A servo motor's encoder and its wiring need a cover that also carries two cable sockets. It has to keep out coolant mist to IP65 and be earthed through its joint. Make it for 20,000 motors a year.

Work from the joint face, positive backward, heights from the shaft axis. The shield in front stands 0.8 away, with a 1 mm gasket between. It offers M4 threads on a 90 circle and a pilot ring, 64 outside, reaching 2.2 into the cover, with a 5 mm gap at the top. Its body screws lie in open notches, seen from behind at (34.5, 21), (21, -34.5), (-34.5, -21) and (-21, 34.5). The encoder is 48 across, from 4.2 to 30.2.

Two pedestals, 25 square, stand at height 38, 12.6 either side of the middle and 23.7 back. Each has a 19 spigot 1.5 long, a 1.2 O-ring and M2.5 screws on a 19 square. Wires come down through them. The cover may reach 37.7 back and 80 across.

I die-cast it in A380: a thin closed shell with inner ribs, 20,000 times a year. It is 37.7 deep with 2.3 walls, which leaves 5.2 behind the encoder.

Seen from behind it is a cross. The relieved corners let the M4 heads sit on a 5.5 flange, outside the sealed room. Inside, four round partitions wall off the open screw notches of the shield. They also centre the cover on the pilot ring, with up to 0.2 mm of play. A 4 mm rib enters the ring's gap and clocks it.

Around each M4 screw a pad 8.5 across stands 0.8 proud. The pads are milled bare, set the gasket's squeeze and carry the earth current.

The top is milled flat at 38 for the pedestals, with a recess for each spigot and O-ring and a 10 mm wire hole. The M2.5 threads end in ribs under the roof or in a walled-off pocket, so no screw hole leads past the seals. Core pins hollow out the thick partitions.

The model, in CadQuery:

```python
"""Rear cover."""

from math import cos, hypot, radians, sin, tan
import cadquery as cq

FLANGE_T = 10
MOUNT_PCD = 90
LENGTH = 150
STOCK = 0.5
DRAFT_OUT = 1.5
PITCH = {2.5: 0.45, 3: 0.5, 4: 0.7, 5: 0.8, 10: 1}
CLEARANCE = {2.5: 2.9, 3: 3.4, 4: 4.5, 5: 5.5}
TIE_OUT = 34.5
TIE_ACROSS = 21
HOUSING_L = 92
REAR_T = 9.5
COVER_THREAD = 4
GASKET_GAP = 0.8
STOP_D = 8.5
COVER_W, COVER_H, COVER_R, COVER_FLANGE_T, COVER_DRAFT = 79.5, 78, 13, 5.5, 1
COVER_ARM_W, COVER_ARM_H, COVER_RELIEF_R, COVER_CORNER_R, COVER_EDGE_R = 53, 47, 6, 2, 1
COVER_WALL, COVER_ROOF, PARTITION_R, WIRE_HOLE_D, WIRE_HOLE_X = 2.3, 5, 8.2, 10, 10.2
CORE_PINS = [(34, 18.5, 6.4), (-34, -18.5, 6.4), (20.4, -33, 7.6), (-21, 31.8, 6.2)]  # x, y and diameter
SEAT_TAP_L, SEAT_DRILL_L, WIRE_HOLE_L = 5.2, 6, 12
SEAT_RIBS, SEAT_RIB_H, SEAT_RIB_FROM = [(0, 11), (22.2, 5)], 7.3, 11.5  # x and width of each
COVER_KEY_W = 4
SEAT_Y, SEAT_L, Z_SOCKET, SOCKET_PITCH = 38, 27, -136, 25.2
PEDESTAL_SPIGOT = 1.5
SPIGOT_PLAY = 0.1
SPIGOT_ROOM = 0.3
SOCKET_CORD_D = 22.1
SOCKET_CORD_DEPTH = 0.9
SOCKET_HOLES = 19
SOCKET_THREAD = 2.5
SHELL_TAIL_D = 19


def polar(radius, angle):
    return radius * cos(radians(angle)), radius * sin(radians(angle))


def lean(length, angle):
    return length * tan(radians(angle))


def tap_drill(thread):
    return thread - PITCH[thread]


Z_REAR = -FLANGE_T - HOUSING_L
Z_COVER = Z_REAR - REAR_T - GASKET_GAP
COVER_L = LENGTH + Z_COVER
RECESS_Y = SEAT_Y - PEDESTAL_SPIGOT - SPIGOT_ROOM
MOUNTS = [polar(MOUNT_PCD / 2, 45 + 90 * k) for k in range(4)]
TIES = [(-TIE_OUT, TIE_ACROSS), (-TIE_ACROSS, -TIE_OUT), (TIE_OUT, -TIE_ACROSS), (TIE_ACROSS, TIE_OUT)]
SOCKETS = (-SOCKET_PITCH / 2, SOCKET_PITCH / 2)
SOCKET_SCREWS = [(x * SOCKET_HOLES / 2, y * SOCKET_HOLES / 2) for x, y in ((-1, 1), (-1, -1), (1, -1), (1, 1))]
REAR_TIES = [(-x, y) for x, y in TIES]
SEAT_Z = Z_COVER - Z_SOCKET
WIRE_HOLES = [(-WIRE_HOLE_X, SEAT_Z), (WIRE_HOLE_X, SEAT_Z)]
SEAT_SCREWS = [(x + u, SEAT_Z + v) for x in SOCKETS for u, v in SOCKET_SCREWS]


def tapped_hole(thread, tap_depth, drill_depth):
    """A blind tapped hole below z = 0, with the point of its drill."""
    core = tap_drill(thread)
    half = [(0, 0), (thread / 2, 0), (thread / 2, -tap_depth), (core / 2, -tap_depth), (core / 2, -drill_depth),
            (0, -drill_depth - lean(core / 2, 20))]
    return cq.Workplane("XZ").polyline(half).close().revolve(360, (0, 0), (0, 1))


def rounded_rect(width, height, radius):
    return cq.Sketch().rect(width, height).vertices().fillet(radius).reset()


def cross_outline(width, height, arm_w, arm_h, relief_r, corner_r):
    """A rectangle with its four corners relieved."""
    outer = ">X or <X or >Y or <Y"
    return (
        cq.Sketch()
        .rect(width, arm_h)
        .rect(arm_w, height)
        .clean()
        .vertices(f"not ({outer})")
        .fillet(relief_r)
        .reset()
        .vertices(outer)
        .fillet(corner_r)
        .reset()
    )


def cover_room():
    """The mouth of the cover. Four partitions wall off the screw notches and centre it on the pilot ring."""
    wall = 2 * COVER_WALL

    def is_corner(v):
        under_roof = abs(v.Y - (COVER_H / 2 - COVER_ROOF)) < 1e-4
        on_partition = any(abs(hypot(v.X - x, v.Y - y) - PARTITION_R) < 1e-4 for x, y in REAR_TIES)
        return under_roof or on_partition

    return (
        cross_outline(COVER_W - wall, COVER_H - wall, COVER_ARM_W - wall, COVER_ARM_H - wall,
                      COVER_RELIEF_R + COVER_WALL, COVER_CORNER_R)
        .push([(0, COVER_H / 2)])
        .rect(COVER_W, 2 * COVER_ROOF, mode="s")
        .reset()
        .push(REAR_TIES)
        .circle(PARTITION_R, mode="s")
        .reset()
        .clean()
        .vertices()
        .filter(is_corner)
        .fillet(COVER_CORNER_R)
        .reset()
    )


def cover_casting():
    """The cover as it leaves the die; z = 0 is the finished face on the gasket."""
    mouth, depth = (0, 0, -STOCK), COVER_L + STOCK - COVER_WALL
    casting = (
        cq.Workplane("XY", origin=mouth)
        .placeSketch(cross_outline(COVER_W, COVER_H, COVER_ARM_W, COVER_ARM_H, COVER_RELIEF_R, COVER_CORNER_R))
        .extrude(COVER_L + STOCK, taper=COVER_DRAFT)
        .faces(">Z")
        .edges()
        .fillet(COVER_EDGE_R)
    )
    flange = (
        cq.Workplane("XY", origin=mouth)
        .placeSketch(rounded_rect(COVER_W, COVER_H, COVER_R))
        .extrude(COVER_FLANGE_T + STOCK, taper=COVER_DRAFT)
        .faces(">Z")
        .edges()
        .fillet(COVER_EDGE_R)
    )
    room = (
        cq.Workplane("XY", origin=mouth)
        .placeSketch(cover_room())
        .extrude(depth, taper=DRAFT_OUT)
        .faces(">Z")
        .edges()
        .fillet(0.8)
    )
    casting = casting.union(flange).cut(room)
    # The sockets' screws end in these ribs, or in a partition's walled-off pocket, so no hole passes the seals by
    rib_h = SEAT_RIB_H - 2
    for x, width in SEAT_RIBS:
        rib = (
            cq.Workplane("XY", origin=(x, SEAT_Y - SEAT_RIB_H + rib_h / 2, SEAT_RIB_FROM))
            .placeSketch(rounded_rect(width, rib_h, 1))
            .extrude(COVER_L - SEAT_RIB_FROM - COVER_WALL / 2, taper=-COVER_DRAFT)
        )
        casting = casting.union(rib)
    key_h = SEAT_RIB_H - 2.5
    key = (
        cq.Workplane("XY", origin=(0, SEAT_Y - SEAT_RIB_H + 0.5 + key_h / 2, -STOCK))
        .placeSketch(rounded_rect(COVER_KEY_W, key_h, 1))
        .extrude(SEAT_RIB_FROM + STOCK, taper=-DRAFT_OUT)
    )
    casting = casting.union(key)
    for x, y, d in CORE_PINS:
        casting = casting.cut(
            cq.Workplane(obj=cq.Solid.makeCone(d / 2, d / 2 - lean(depth, DRAFT_OUT), depth, cq.Vector(x, y, -STOCK)))
        )
    return casting


def pedestal_seat_cutter(plane):
    """The recesses for the pedestals' spigots, with their O-rings."""
    centres = [(x, SEAT_Z) for x in SOCKETS]
    cord = cq.Workplane(plane).pushPoints(centres).circle(SOCKET_CORD_D / 2).extrude(-SOCKET_CORD_DEPTH)
    bore = cq.Workplane(plane).pushPoints(centres).circle((SHELL_TAIL_D + SPIGOT_PLAY) / 2).extrude(RECESS_Y - SEAT_Y)
    return cord.union(bore)


seat = cq.Plane(origin=(0, SEAT_Y, 0), xDir=(-1, 0, 0), normal=(0, 1, 0))
stock = cq.Workplane("XY").rect(2 * COVER_W, 2 * COVER_H).extrude(-2 * STOCK)
stops = cq.Workplane("XY").pushPoints(MOUNTS).circle(STOP_D / 2).extrude(-GASKET_GAP)
seat_face = cq.Workplane("XY", origin=(0, SEAT_Y + COVER_ROOF / 2, COVER_L)).rect(COVER_W, COVER_ROOF).extrude(-SEAT_L)
mount_holes = (
    cq.Workplane("XY").pushPoints(MOUNTS).circle(CLEARANCE[COVER_THREAD] / 2).extrude(COVER_L, both=True)
)
wire_holes = cq.Workplane(seat).pushPoints(WIRE_HOLES).circle(WIRE_HOLE_D / 2).extrude(-WIRE_HOLE_L)
seat_tap = tapped_hole(SOCKET_THREAD, SEAT_TAP_L, SEAT_DRILL_L).val()
seat_taps = cq.Workplane(seat).pushPoints(SEAT_SCREWS).eachpoint(lambda loc: seat_tap.moved(loc), True)

result = (
    cover_casting()
    .cut(stock)
    .union(stops)
    .cut(seat_face)
    .cut(mount_holes)
    .cut(pedestal_seat_cutter(seat))
    .cut(wire_holes)
    .cut(seat_taps)
)
```
